- Front insert of a 16 A, 230 V outlet: it guides the plug, covers the live contacts and keeps their sleeves in place.
- Depths are from the housing's mouth; earth is at six o'clock.
- Plug (IEC 60309-2): shroud 43.5 mm outside, 37.9 inside, enters 37 deep; key 6 wide at six o'clock. Pins on a 17.5 circle, 120° apart: earth 7 mm, two live 5 mm.
- Sleeves: live 7.5 mm outside, starting 8.5 deep; earth 9.5 mm, starting 3.5 deep.
- Housing: bore 52.6 mm, floor 43 deep, with an inside key 2 wide and 1.2 high at twelve o'clock. Three posts at radius 12.5, opposite the contacts, end 3.8 deep and take 2.9 mm countersunk screws.
- A lid seal presses on the housing's edge, so nothing may stand proud of it.
- Withdrawal pull through the sleeves: 275 N at most.
- Six per board, 12,000 a year.

Plug, sleeves and housing all meet in this piece, so it is injection moulded in flame-retardant PA6 V0 with 0.5° of draft.

A ring-shaped groove takes the plug's shroud. Its floor lies 41 mm deep, 4 mm beyond the shroud's end. Even at the floor there is 0.8 mm of play inside the shroud and 0.4 mm outside. The keyway narrows to 7 mm for the 6 mm key. A notch in the brim fits over the housing's key, so the keyway can only sit at six o'clock.

The face is 3.3 mm thick. Face and brim are sunk by 0.5 mm, so the lid seal, squeezed by 0.8 mm on the housing's edge, presses on the brim by only 0.3 mm. Pin entries are 0.6 mm wider than the pins and countersunk to lead them in. Behind each, a guide 2.5 mm long holds the sleeve's end with 0.2 mm of play a side and stops it from following the pin out. The live sleeves start 8 mm behind the face, out of a finger's reach. Three flush screws share the pull: 275 / 3 = 92 N each.

The model, in build123d:

```python
"""Carrier 16A 3P. z runs out toward the plug from the back of the housing's flange; the housing's mouth is at z = 48, and twelve o'clock at +y."""

from dataclasses import dataclass
from math import cos, hypot, radians, sin, tan
from build123d import *

SEAL_SEAT = 1.7
DRAFT = 0.5
SLOPE = tan(radians(DRAFT))
PLAY = 0.2  # a side, between mouldings
FLANGE_T = 5
BARREL_WALL = 2.2
CARRIER_WALL, CARRIER_FACE, CARRIER_SUNK, CARRIER_KEY = 2, 3.3, 0.5, (2, 1.2)
CARRIER_SCREW_HEAD = 5.5
PILOT_WELL = (7, 32)  # room for the 6 mm pilot pin of a 63 A plug (IEC 60309-2)
GUIDE_WALL, GUIDE_L, ENTRY_PLAY, ENTRY_LEAD = 1, 2.5, 0.3, 0.8
KEYWAY_W = 7
SHROUD_PLAY = 0.4
INSERT_PLAY = 0.8
SLEEVE_WALL = 1.25
LIVE_SUNK, EARTH_SUNK = 8.5, 3.5  # the earth sleeve meets its pin first
LID_T = 2.5
HINGE_OUT = 8.5
HINGE_BACK = 22


@dataclass(frozen=True)
class Contact:
    """Sizes that go with a rated current."""
    amps: int
    pin: float
    length: float
    terminal: float
    collar: float
    bore: float
    tail: float
    screw: int
    screw_l: int
    screws_at: tuple
    section: float

    @property
    def bore_l(self):
        return self.screws_at[-1] + self.screw / 2 + 5

    def pin_d(self, earth):
        return self.pin + 2 * earth


@dataclass(frozen=True)
class Connector:
    """One size of outlet or inlet; shroud, pin circle and key to IEC 60309-2."""
    contact: Contact
    poles: int
    shroud: float
    shroud_in: float
    circle: float
    flange: tuple
    holes: tuple
    screw: int
    barrel: float
    mouth: float
    boss: float
    cutout: float
    post: float = 7
    post_at: float = 0
    turn: float = 26
    pilot_well: bool = False

    @property
    def name(self):
        return f"{self.contact.amps}A {self.poles}P"

    @property
    def angles(self):
        """Earth at six o'clock, then the phases and neutral, clockwise."""
        return [-90 - k * 360 / self.poles for k in range(self.poles)]

    @property
    def pins(self):
        return [polar(self.circle / 2, a) for a in self.angles]

    @property
    def posts(self):
        """Screws that close the connector: one between each two contacts, or one in the middle."""
        return [polar(self.post_at, a + 180) for a in self.angles] if self.post_at else [(0, 0)]

    @property
    def fixings(self):
        return [(i * self.holes[0] / 2, j * self.holes[1] / 2) for i in (-1, 1) for j in (-1, 1)]

    @property
    def hinge(self):
        return self.barrel + HINGE_OUT, self.mouth - HINGE_BACK

    @property
    def face(self):
        return self.mouth - CARRIER_SUNK

    @property
    def screw_seat(self):
        """The carrier's screws lie flush in its face, or in the floor of the pilot pin's well."""
        return self.face - PILOT_WELL[1] * self.pilot_well

    @property
    def groove(self):
        """Inner and outer radius of the groove for the plug's shroud, at its floor."""
        return self.shroud_in / 2 - INSERT_PLAY, self.shroud / 2 + SHROUD_PLAY

    @property
    def plate(self):
        """Underside and top of the shut lid's plate."""
        return self.mouth + SEAL_SEAT, self.mouth + SEAL_SEAT + LID_T


A16 = Contact(16, pin=5, length=37, terminal=8.5, collar=10, bore=3.5, tail=20, screw=4, screw_l=5, screws_at=(6,), section=2.5)
CEE16 = Connector(A16, 3, 43.5, 37.9, 17.5, flange=(75, 75), holes=(60, 60), screw=4, barrel=28.5, mouth=48, boss=43, cutout=44, post=6, post_at=12.5, turn=40)
CLEAR = {2.9: 3.2, 4: 4.5, 5: 5.5, 6: 6.6}


def polar(r, angle):
    return r * cos(radians(angle)), r * sin(radians(angle))


def outline(plane, *points):
    """A closed outline of straight lines on a plane."""
    with BuildSketch(plane) as sketch:
        with BuildLine():
            Polyline(*points, close=True)
        make_face()
    return sketch.sketch


def level(z):
    return Plane.XY.offset(z)


DOWN = (Align.CENTER, Align.CENTER, Align.MAX)


def flute_r(c):
    """Radius of the flutes that let a flange screw's head pass the barrel."""
    return c.screw + 0.4


def is_fluted(c):
    return hypot(*c.holes) / 2 - flute_r(c) < c.barrel


def peg(d, tip, root):
    """A round boss or cored hole along z: d across at the height tip, and wider by the draft toward the height root."""
    with BuildPart() as part:
        revolve(outline(Plane.XZ, (0, root), (d / 2 + abs(tip - root) * SLOPE, root), (d / 2, tip), (0, tip)), Axis.Z)
    return part.part


def pilot_tube(c, play=0):
    """The outside of the pilot pin's well, under the carrier's face."""
    return peg(PILOT_WELL[0] + 2 * (CARRIER_WALL + play), c.screw_seat - CARRIER_FACE, c.face - CARRIER_FACE)


def sleeve_top(c, earth):
    return c.mouth - (EARTH_SUNK if earth else LIVE_SUNK)


def keyway(c):
    """The room for the plug's key, through the carrier's collar."""
    deep = c.face - FLANGE_T - CARRIER_WALL
    with BuildPart() as part:
        with BuildSketch(level(c.face)):
            with Locations((0, -sum(c.groove) / 2)):
                Rectangle(KEYWAY_W + 2 * deep * SLOPE, c.barrel - c.groove[0], align=(Align.CENTER, Align.MAX))
        extrude(amount=-deep, taper=DRAFT)
    return part.part


c = CEE16

(insert, bore), top, w = c.groove, c.face, CARRIER_WALL
floor, deck, brim = FLANGE_T + w, top - CARRIER_FACE, c.barrel - BARREL_WALL - PLAY
lean = (top - floor) * SLOPE
with BuildPart() as part:
    revolve(outline(Plane.XZ, (0, deck), (insert - w - lean, deck), (insert - w, FLANGE_T), (bore + w, FLANGE_T), (bore + w + lean, top - w),
                    (brim, top - w), (brim, top), (bore + lean, top), (bore, floor), (insert, floor), (insert - lean, top - 1),
                    (insert - lean - 1, top), (0, top)), Axis.Z)
    # Each pin's entry ends in a guide that centres its sleeve and keeps it in
    for k, (x, y) in enumerate(c.pins):
        pin, seat = c.contact.pin_d(k == 0), sleeve_top(c, k == 0) + PLAY
        guide = pin + 2 * (SLEEVE_WALL + PLAY)
        with Locations((x, y)):
            add(peg(guide + 2 * GUIDE_WALL, seat - GUIDE_L, deck))
        with Locations((x, y, seat)):
            Cylinder(guide / 2, GUIDE_L, align=DOWN, mode=Mode.SUBTRACT)
        with Locations((x, y, top)):
            CounterSinkHole(pin / 2 + ENTRY_PLAY, pin / 2 + ENTRY_PLAY + ENTRY_LEAD, top - seat, 90)
    if c.pilot_well:
        add(pilot_tube(c))
        add(peg(PILOT_WELL[0], c.screw_seat, top), mode=Mode.SUBTRACT)
        with Locations((0, 0, top)):
            Cone(PILOT_WELL[0] / 2, PILOT_WELL[0] / 2 + ENTRY_LEAD, ENTRY_LEAD, align=DOWN, mode=Mode.SUBTRACT)
    with Locations(*[(x, y, c.screw_seat) for x, y in c.posts]):
        CounterSinkHole(CLEAR[2.9] / 2, CARRIER_SCREW_HEAD / 2, CARRIER_FACE, 90)
    add(keyway(c), mode=Mode.SUBTRACT)
    # A notch in the brim for the housing's key; this size has no flutes
    with BuildSketch(level(top)):
        with Locations((0, c.barrel - BARREL_WALL)):
            Rectangle(CARRIER_KEY[0] + PLAY, 2 * (CARRIER_KEY[1] + PLAY))
        if is_fluted(c):
            with Locations(*c.fixings):
                Circle(flute_r(c) + BARREL_WALL + lean + 2 * PLAY)
    extrude(amount=-w, mode=Mode.SUBTRACT)

result = part.part
```
